- Carries the torque of a wrist servo into the bracket that it swings. Datum: the servo's axis is Z, z = 0 at its case.
- Servo horn: Ø20, outer face at z = 2.5, with a Ø6 pilot up to z = 4. Four M2 threads on Ø16 at 45° go right through it, and a screw that touches the case would jam the servo.
- Screws for the horn: M2 x 4, pan head.
- Bracket: a flat pad at z = 1, from x = 18.5 to 48.5 and 21 mm high, with M2 threads at (24, ±5) and (42, 0).
- The outside should lie flush with the wrist at z = 5; round the axis there is room for 11.1 mm radius.
- 0.8 N m rated, 2.4 N m at stall, both ways, with little play.
- Classroom use, 100 a year.

Play at the horn shows at the tool, so the torque should not depend on friction under four small heads. The screws carry it in shear instead. The holes for them and for the pilot are reamed with 0.05 mm of play, because a sintered hole would be too loose. At stall each screw takes 2.4 / (4 x 0.008) = 75 N. On 2 x 2 mm of PA12 that is 19 MPa, and at rated torque 6 MPa.

The cheek is a flat arm, 4 mm thick between pad and outside, with a round end of R10.5 that fits the room about the axis. It is recessed from behind by 1.5 mm for the horn and from outside by 0.5 mm. That leaves a 2 mm web, so the 4 mm screws reach 2 mm into the 2.5 mm horn and end 0.5 mm short of the case. Their pan heads stand 1.1 mm proud of the outside.

Three countersunk holes hold it to the bracket with their heads below the surface. Laser-sintered PA12 is enough for these loads and needs no tool.

The model, in FreeCAD:

```python
"""Horn cheek. Its outer face is at z = FORK_T; z = 0 is the bracket's pad, 1 mm above the servo's case."""

import math
import FreeCAD as App
import Part
from FreeCAD import Vector

SINK = {2: (2.4, 4.2, 2.2), 2.5: (2.7, 5.4, 1.6), 3: (3.4, 6, 3.2), 4: (4.5, 8, 4.2)}  # thread: clearance hole, counterbore, its depth
SERVO_T = 31
HORN_T = 2.5
HORN_PCD = 16
HORN_PILOT = 6
WRIST_W = 41
FORK_R, FORK_T, BOX_X = 10.5, 4, (18.5, 48.5)
HORN_SPOT = 0.5
HORN_FIT = 0.05  # the cheek's pilot and screw holes are reamed, so the screws carry the torque in shear
CHEEK_BOLTS = [(24, 5), (24, -5), (42, 0)]
DOWN = Vector(0, 0, -1)


def polar(r, angle):
    return r * math.cos(math.radians(angle)), r * math.sin(math.radians(angle))


def ring_of(pcd, start=45):
    return [polar(pcd / 2, start + 90 * k) for k in range(4)]


def bore(d, depth, x, y, z):
    """A flat-bottomed hole under a point."""
    return Part.makeCylinder(d / 2, depth, Vector(x, y, z), DOWN)


def countersunk(thread, depth, x, y, z):
    """Seat of an ISO 10642 screw; an M2 head sinks 0.3 under the face."""
    r, head = SINK[thread][0] / 2, 1.12 * thread + 0.1
    rim = 0.1 + 0.06 * thread
    neck = rim + head - r
    seat = Part.makeCylinder(head, rim, Vector(x, y, z), DOWN)
    cone = Part.makeCone(head, r, head - r, Vector(x, y, z - rim), DOWN)
    shank = Part.makeCylinder(r, depth - neck, Vector(x, y, z - neck), DOWN)
    return seat.multiFuse([cone, shank])


def fork_arm():
    low, high = Vector(0, -FORK_R, 0), Vector(0, FORK_R, 0)
    end_low, end_high = Vector(BOX_X[1], -FORK_R, 0), Vector(BOX_X[1], FORK_R, 0)
    edges = [
        Part.Arc(high, Vector(-FORK_R, 0, 0), low).toShape(),
        Part.LineSegment(low, end_low).toShape(),
        Part.LineSegment(end_low, end_high).toShape(),
        Part.LineSegment(end_high, high).toShape(),
    ]
    return Part.Face(Part.Wire(edges))


web = WRIST_W / 2 - SERVO_T / 2 - HORN_T
cheek = fork_arm().extrude(Vector(0, 0, FORK_T))
cheek = cheek.cut(bore(2 * FORK_R + 2, FORK_T, 0, 0, FORK_T - web))  # room for the horn
cheek = cheek.cut(bore(HORN_PILOT + HORN_FIT, 2 * FORK_T, 0, 0, FORK_T))  # the stock that the print leaves for the reamers isn't drawn
cheek = cheek.cut(bore(2 * FORK_R + 2, HORN_SPOT, 0, 0, FORK_T))
for x, y in ring_of(HORN_PCD):
    cheek = cheek.cut(bore(2 + HORN_FIT, FORK_T, x, y, FORK_T))
for x, z in CHEEK_BOLTS:
    cheek = cheek.cut(countersunk(2, FORK_T, x, -z, FORK_T))

result = cheek.removeSplitter()
Part.show(result)
```
